- Function: closes the rear of a 6 mm air cylinder and carries a rubber-like stop ring for the piston.
- Datum: the housing's rear face and the cylinder axis; depths run inward.
- The housing offers an 8 mm seat, 2.8 mm deep, then an M7 x 0.5 thread down to 6.9 mm. Nothing may stand proud of the rear face.
- The stop ring bears on this part at 6.15 mm depth. The ring is 5.5 mm outside and 2.5 mm thick; its bore is 3.6 mm, narrowed to 2.8 mm over the 0.8 mm next to this part. It must stay on when the piston leaves, and be free to compress by 0.55 mm.
- A 6 x 1 O-ring seals against the 8 mm seat.
- Loads: 50 N from 10 bar air, 72 N from the piston's blow.
- Fitters open it from behind with a hand tool.
- 2,000 a year, for a dry hall.

Only 6.15 mm of depth has to hold thread, seal and tool socket, so they are nested. The thread takes 2.25 mm, four and a half turns, and ends in a 1.1 mm relief so that the cover runs down to its shoulder. Tightened to 1 Nm it pulls about 1000/(0.2 × 7) = 714 N, far above the 72 N blow.

The 7.85 mm head has a 1 mm land on the shoulder, then the O-ring groove, 6.4 mm in diameter, which leaves 0.8 mm for the 1 mm cord. A 4 mm hexagon socket, 3 mm deep, sits inside; its corners stay 0.9 mm from the groove.

In front, a stud with a 2.8 mm neck and a 3.4 mm head snaps into the stop ring. It is 1.3 mm long, so the ring can give 1.2 mm before the piston meets metal.

Aluminium 6061-T6, turned in one chucking, then drilled, broached and anodised, is strong enough and light.

The part in build123d (millimetres):

```python
"""Rear cover. Origin on the face that bears the buffer (the stop ring), whose bead snaps over the stud; z runs outward, to the housing's rear face at 6.15."""

from build123d import *

STROKE = 10
LEAD = 0.3  # lead-in of seats and spigots
MOUTH = 0.25
BODY_L = 42.5
CLIP_X = 3
CLIP_T = 0.8
ROD_COVER_X = CLIP_X + CLIP_T
NOSE_L = 3.2
BUSH_L = 4
BUSH_X = ROD_COVER_X + NOSE_L
ROD_SEAL_X = BUSH_X + BUSH_L
SEAL_POCKET_L = 1.7
RETAINER_T = 0.6
RETAINER_X = ROD_SEAL_X + SEAL_POCKET_L
SHOULDER_X = RETAINER_X + RETAINER_T
ORING_GROOVE_D = 6.4
ORING_GROOVE_W = 1.3
BUFFER_T = 2.5
BEAD_D = 2.8
BEAD_T = 0.8
STUD_D, STUD_L = 3.4, 1.3  # leaves the rear buffer 1.2 mm to give
HOLDER_T = 0.8
HOLDER_HUB_L = 1.65
PISTON_L = 5.6
PISTON_EDGE = 0.15
HOLDER_L = HOLDER_T + HOLDER_HUB_L
HOLDER_X = SHOULDER_X + BUFFER_T
PISTON_X = HOLDER_X + HOLDER_L
REAR_BUFFER_X = PISTON_X + PISTON_L + STROKE
REAR_COVER_X = REAR_BUFFER_X + BUFFER_T
REAR_COVER_L = BODY_L - REAR_COVER_X
REAR_COVER_M, REAR_RELIEF_D, REAR_RELIEF_W = 7, 6.3, 1.1  # the fine thread runs out in its relief; tightened to 1 Nm
REAR_HEAD_D, REAR_HEAD_L, REAR_LAND = 7.85, 2.8, 1  # the thread centres the cover and the land seats it
REAR_COVER_GROOVE = REAR_COVER_L - REAR_HEAD_L + REAR_LAND
SOCKET_AF, SOCKET_DEPTH, SOCKET_PILOT_D, SOCKET_PILOT_DEPTH = 4, 3, 4.1, 3.6


def sunk_hole(d, depth, mouth=MOUTH):
    """A flat-bottomed hole with a countersunk mouth; a thread, at its major diameter."""
    CounterSinkHole(d / 2, d / 2 + mouth, depth, counter_sink_angle=90)


def half_section(outline):
    """The section of a turned piece, from (diameter, z) points."""
    with BuildSketch(Plane.XZ) as section:
        Polygon(*[(d / 2, z) for d, z in outline], align=None)
    return section.sketch


head, groove_end = REAR_COVER_L - REAR_HEAD_L, REAR_COVER_GROOVE + ORING_GROOVE_W
with BuildPart() as cover:
    revolve(half_section([
        (0, -STUD_L), (STUD_D - 2 * LEAD, -STUD_L), (STUD_D, LEAD - STUD_L), (STUD_D, -BEAD_T), (BEAD_D, -BEAD_T), (BEAD_D, 0),
        (REAR_COVER_M - 2 * LEAD, 0), (REAR_COVER_M, LEAD), (REAR_COVER_M, head - REAR_RELIEF_W), (REAR_RELIEF_D, head - REAR_RELIEF_W),
        (REAR_RELIEF_D, head), (REAR_HEAD_D, head), (REAR_HEAD_D, REAR_COVER_GROOVE), (ORING_GROOVE_D, REAR_COVER_GROOVE), (ORING_GROOVE_D, groove_end),
        (REAR_HEAD_D, groove_end), (REAR_HEAD_D, REAR_COVER_L - PISTON_EDGE), (REAR_HEAD_D - 2 * PISTON_EDGE, REAR_COVER_L), (0, REAR_COVER_L)]), Axis.Z)
    # socket for a 4 mm hexagon key, ISO 2936
    with Locations((0, 0, REAR_COVER_L)):
        sunk_hole(SOCKET_PILOT_D, SOCKET_PILOT_DEPTH, LEAD)
    with BuildSketch(Plane.XY.offset(REAR_COVER_L)):
        RegularPolygon(SOCKET_AF / 2, 6, major_radius=False)
    extrude(amount=-SOCKET_DEPTH, mode=Mode.SUBTRACT)

result = cover.part
```
